A wire feeder rides behind the elbow of a welding robot. This piece joins the feeder's deck to a support plate that stands on edge below it. Datum: the front end of that plate's top edge.

- Support plate: 12 mm thick, 153 mm long, 15 mm to one side of the feeder's centre line. M6 screws enter from above 28, 51, 74, 97 and 138 mm behind the datum.
- Deck: four feet, 18 mm across, on M6 screws 68 mm ahead and 134 mm behind, each 28 mm from the centre line.
- The deck is electrically insulated and hangs 7 mm above this piece. Nothing may narrow that gap.
- Feeder and deck weigh about 5.5 kg.
- A 24 mm bundle of supply lines needs a clip about 300 mm behind the datum, leading downward.
- 1,500 a year.

One strip of 6 mm mild steel, laser cut and bent once, does both jobs. The flat part carries the deck, and the tail is bent down by 21° and takes the clip for the supply lines.

The thickness comes from the screws. It gives the deck's M6 screws 6 mm of thread without nuts, and it lets the countersunk heads of the support screws sink flush, 3.4 mm deep, so the 7 mm gap stays whole.

The strip is 88 mm wide, which leaves 7 mm beyond each foot. Its front overhangs the support plate. Half the feeder's weight, 27 N at 68 mm, bends it there with 1.8 N m, or 3.5 MPa at rest. That leaves ample room for the arm's jerks.

The cut edges are broken by 0.3 mm so that paint holds on them.

The model, in CadQuery:

```python
"""Feeder rail.

x points forward, z up, and y = 0 is the feeder's centre line. The front end of the support plate's top edge, the brief's datum, lies at x = -56, y = -15, z = 123.
"""

import math
import cadquery as cq

BRUSHED = 0.3  # the broken edge of a sheet piece that is too long for the tumbler
CLEAR = {3: 3.4, 4: 4.5, 5: 5.5, 6: 6.6, 8: 9, 10: 11, 12: 13.5, 16: 18}  # ISO 273
COUNTERSINK = 2.24  # ISO 10642: head over thread
STAND_Y = -15
STAND_SCREWS, RAIL_SCREWS = [(-153 + 23 * k, STAND_Y) for k in range(4)], [(-194, STAND_Y)]  # four pass through this piece and the support plate into the robot's elbow; the fifth ends in the plate
RAIL_TOP, RAIL_THICK, RAIL_HALF, RAIL_FRONT, RAIL_KNEE, RAIL_TAIL, RAIL_BEND = 129, 6, 44, 22, -268, 112, 21
SPACERS = [(x, y) for x in (-190, 12) for y in (-28, 28)]
SUPPLY_CLIP = 85

SIN, COS = math.sin(math.radians(RAIL_BEND)), math.cos(math.radians(RAIL_BEND))
RAIL_END = cq.Plane(
    origin=(RAIL_KNEE - 2 * RAIL_THICK * SIN, 0, RAIL_TOP - 2 * RAIL_THICK * (1 - COS)),
    xDir=(COS, 0, SIN),
    normal=(-SIN, 0, COS),
)


def on_tail(x, z):
    """The (x, z) of a point given in the frame of the tail's top face."""
    point = RAIL_END.toWorldCoords((x, 0, z))
    return point.x, point.z


# The section of bent sheet, with a bend whose inner radius is the thickness
rail = (
    cq.Workplane("XZ")
    .moveTo(RAIL_FRONT, RAIL_TOP)
    .lineTo(RAIL_KNEE, RAIL_TOP)
    .tangentArcPoint(on_tail(0, 0), relative=False)
    .lineTo(*on_tail(-RAIL_TAIL, 0))
    .lineTo(*on_tail(-RAIL_TAIL, -RAIL_THICK))
    .lineTo(*on_tail(0, -RAIL_THICK))
    .tangentArcPoint((RAIL_KNEE, RAIL_TOP - RAIL_THICK), relative=False)
    .lineTo(RAIL_FRONT, RAIL_TOP - RAIL_THICK)
    .close()
    .extrude(RAIL_HALF, both=True)
)

# The edges round the bent blank, on both its sides
rail = (
    rail.faces("|Y or <X or >X")
    .edges()
    .filter(lambda edge: abs(edge.Length() - RAIL_THICK) > 0.001)
    .chamfer(BRUSHED)
)

top = cq.Workplane("XY", origin=(0, 0, RAIL_TOP))

# Stand screws: flush, to keep the gap under the insulated deck
rail = rail.copyWorkplane(top).pushPoints(STAND_SCREWS + RAIL_SCREWS).cskHole(CLEAR[6], COUNTERSINK * 6, 90)

# Deck screws
rail = rail.copyWorkplane(top).pushPoints(SPACERS).hole(6)

# Clip screw
rail = rail.copyWorkplane(cq.Workplane(RAIL_END)).pushPoints([(-SUPPLY_CLIP, -34)]).hole(6)

result = rail
```
